Two long beams carry skids sideways on chains. Each is welded from three lengths of one section; please design the middle one. Datum: its left end, at the opening for the chain's drive.

It runs to 1,810, where the next length is butt-welded on. It rests on a cross tube at 860; the next support is at 3,790. Two skid runners, 1,000 apart, roll along it with 3.7 kN each; beam, chain and fittings weigh 42 kg/m.

On top lie steel wear strips with M5 screws at 163, 280, 680, 1,080, 1,197 and 1,597. The chain comes back 88.5 below the top (52.8 wide, 14.7 high), on an 11 mm plastic strip 1,790 long that needs holding at one end only.

The same section passes gaps 110 wide elsewhere, and 120 of height is free. 800,000 loads in ten years; forty pieces a year.

The chain can return inside the beam, which guards it and saves height. That calls for a hollow section: 76.2 × 114.3 × 6.35 in S235. Inside it is 63.5 wide, so the chain has 5 a side, and the plastic strip lies on the floor, 108 below the top. In a 110 gap it leaves 17 a side.

The joint at 1,810 lies 950 from the support, almost at the worst place of the 2,930 span. Runners and own weight give about 3.9 kN·m there. With 63,100 mm³, the rounded corners allowed for, that is 62 MPa, a modest range for a butt weld that is loaded 800,000 times, provided that it goes right through the wall.

The piece is sawn to 1,810. Through a square end there, a weld from outside would not reach through the 6.35 wall, so that end is bevelled by 30° all round, down to a root face of 1. I ask the next length's designer for the same bevel. On top the weld is ground flush, for a wear strip lies across it. Six M5 holes are tapped through the top wall, whose 6.35 gives a full thread. Two 5.5 holes in the floor, at 1,625 and 1,685, hold the plastic strip near one end, so it can expand toward the other.

The part in OpenSCAD (millimetres):

```openscad
// Middle beam. It runs along z from its left end, on z = 0; its top faces +y, and the origin is in the middle of the section.

$fn = 96;
eps = 0.01;

PLATE = 6.35;
CLEAR_5 = 5.5;
NEXT_LINE_X = -4480;
BEAM_W = 76.2;
BEAM_H = 114.3;
BEAM_END = 968;
END_BEAM_L = 2078;
DRIVE_GAP = 450;
FAR_END = NEXT_LINE_X - BEAM_END;
DRIVE_X = FAR_END + END_BEAM_L + DRIVE_GAP / 2;
MID_BEAM_L = BEAM_END - FAR_END - 2 * END_BEAM_L - DRIVE_GAP;
STRIPS = 7;
STRIP_SCREWS = [-400, 0, 400];
STRIP_L = (BEAM_END - FAR_END) / STRIPS;
RETURN_SCREWS = [720, 780];
BEVEL = 30;  // of the butt-welded end
ROOT_FACE = 1;
STRIP_X = [for (k = [0 : STRIPS - 1]) BEAM_END - STRIP_L * (k + 0.5)];

STRIP_FIXINGS = [for (x = STRIP_X, s = STRIP_SCREWS) x + s];
start = DRIVE_X + DRIVE_GAP / 2;
length = MID_BEAM_L;

module rounded_rectangle(w, h, r) {
    offset(r = r) square([w - 2 * r, h - 2 * r], center = true);
}

// Rounded bar along z, with its far end bevelled by inset across the face
module bevelled_bar(w, h, r, length, inset, angle) {
    depth = inset * tan(angle);
    hull()
        for (x = [-1, 1] * (w / 2 - r), y = [-1, 1] * (h / 2 - r))
            translate([x, y, 0]) {
                cylinder(r = r, h = length - depth);
                translate([0, 0, length - depth])
                    cylinder(r1 = r, r2 = r - inset, h = depth);
            }
}

// Hollow section along z
module box_tube(w, h, wall, length) {
    difference() {
        // welded from outside, right through the wall
        bevelled_bar(w, h, 2 * wall, length, wall - ROOT_FACE, BEVEL);
        translate([0, 0, -eps])
            linear_extrude(length + 2 * eps)
                rounded_rectangle(w - 2 * wall, h - 2 * wall, wall);
    }
}

difference() {
    box_tube(BEAM_W, BEAM_H, PLATE, length);

    // strip fixings, in the top wall
    for (x = STRIP_FIXINGS)
        if (start < x && x < start + length)
            translate([0, 0, x - start])
                rotate([-90, 0, 0]) cylinder(d = 5, h = BEAM_H);

    // return screws, in the bottom wall
    for (x = RETURN_SCREWS)
        translate([0, 0, length / 2 + x])
            rotate([90, 0, 0]) cylinder(d = CLEAR_5, h = BEAM_H);
}
```
